- This is the driven winding of a small 1:1 pulse transformer that fires a thyristor.
- Drive: pulses of 0.6 A lasting 40 µs, at 5 kHz, with up to 10 V across the winding.
- Core: ferrite, 31.4 mm² at its narrowest. Keep it under 0.3 T.
- Datum: the former's axis at mid-length, lying along Y, 8.5 mm above the board.
- Former: a tube 7.6 mm square, with 12.4 mm between flanges. The room for this winding ends at 10 mm square.
- Ends: through 0.6 mm slots at X = ±3.2, Y = -6.5, to 0.8 mm pins at X = ±3.75, Y = -9.5.
- Insulation: the other winding's pins are beyond the +Y flange, 4.7 mm over surfaces from that flange's inner face. At least 7 mm is needed in all. Tape will fill any margin.
- 4,000 a year.

The number of turns comes from the core. With 54 turns the flux is 10 V x 40 µs / (54 x 31.4 mm²) = 0.24 T. With 36 it would be 0.35 T, over the limit.

The current is 0.6 A for a fifth of the time, or 0.27 A rms. Enamelled copper wire of 0.3 mm carries that at 3.8 A/mm².

The insulation path sets the width. A winding from flange to flange would have only 4.7 mm to the other pins. Stopping 3 mm short of each flange makes it 7.7 mm and leaves a coil 6.4 mm wide. Eighteen turns of wire, about 0.34 mm over the enamel, fit in that width, so three layers hold all 54. They build up about 1 mm, inside an outer size of 9.8 mm square.

Both ends leave through the -Y flange, drop down its slots and run past the sides of the pins, where they are soldered. The third layer finishes at the +Y end, so its wire must run back over the coil, along the lower corner next to its slot. On a flat side it would bring the build-up to 1.36 mm, and the room is only 1.2 mm. At the rounded corner it stays inside the 9.8 mm square. The coil is machine wound and varnished.

The model, in FreeCAD:

```python
"""Primary. The origin is on the board, 8.5 mm straight below the datum on the former's axis."""

import FreeCAD as App
import Part
from FreeCAD import Vector

E_Z = 8.5
FORMER_TUBE = 7.6
FORMER_L = 14
FORMER_WALL = 0.8
WINDING_W = FORMER_L - 2 * FORMER_WALL
PRIMARY_OUT = 9.8
PULSE_WIRE = 0.3
MARGIN = 3
FORMER_PIN = 0.8
FORMER_PIN_X = 3.75
FORMER_PIN_Y = 9.5
RAIL_Z = 1.2
WIRE_SLOT = 0.6
WIRE_X, WIRE_Y = FORMER_PIN_X - (FORMER_PIN + PULSE_WIRE) / 2, (WINDING_W + WIRE_SLOT) / 2


def wire(d, bend, *points):
    """A round wire, bent at its right-angled corners."""
    edges = []
    start = points[0]
    for before, corner, after in zip(points, points[1:], points[2:]):
        a = corner + (before - corner).normalize() * bend
        b = corner + (after - corner).normalize() * bend
        centre = a + b - corner
        middle = centre + (corner - centre).normalize() * bend
        edges.append(Part.LineSegment(start, a).toShape())
        edges.append(Part.Arc(a, middle, b).toShape())
        start = b
    edges.append(Part.LineSegment(start, points[-1]).toShape())
    profile = Part.Wire(Part.Circle(points[0], points[1] - points[0], d / 2).toShape())
    return Part.Wire(edges).makePipeShell([profile], True, False)


def rounded_block(size, width, radius):
    """A square block along y, centred on the tube, with its edges along y rounded."""
    block = Part.makeBox(size, width, size, Vector(-size / 2, -width / 2, E_Z - size / 2))
    return block.makeFillet(radius, [e for e in block.Edges if e.BoundBox.YLength > width / 2])


inside = FORMER_TUBE
outside = PRIMARY_OUT
width = WINDING_W - 2 * MARGIN
end = -1

part = rounded_block(outside, width, (outside - FORMER_TUBE) / 2 + 0.5)
part = part.cut(rounded_block(inside, width, (inside - FORMER_TUBE) / 2 + 0.5))

y, z = end * WIRE_Y, E_Z - (inside + outside) / 4
wires = [
    wire(
        PULSE_WIRE,
        0.25,
        Vector(x, 0, z),
        Vector(x, y, z),
        Vector(x, y, RAIL_Z / 2),
        Vector(x, end * (FORMER_PIN_Y + 0.5), RAIL_Z / 2),
    )
    for x in (-WIRE_X, WIRE_X)
]

result = part.multiFuse(wires).removeSplitter()
Part.show(result)
```
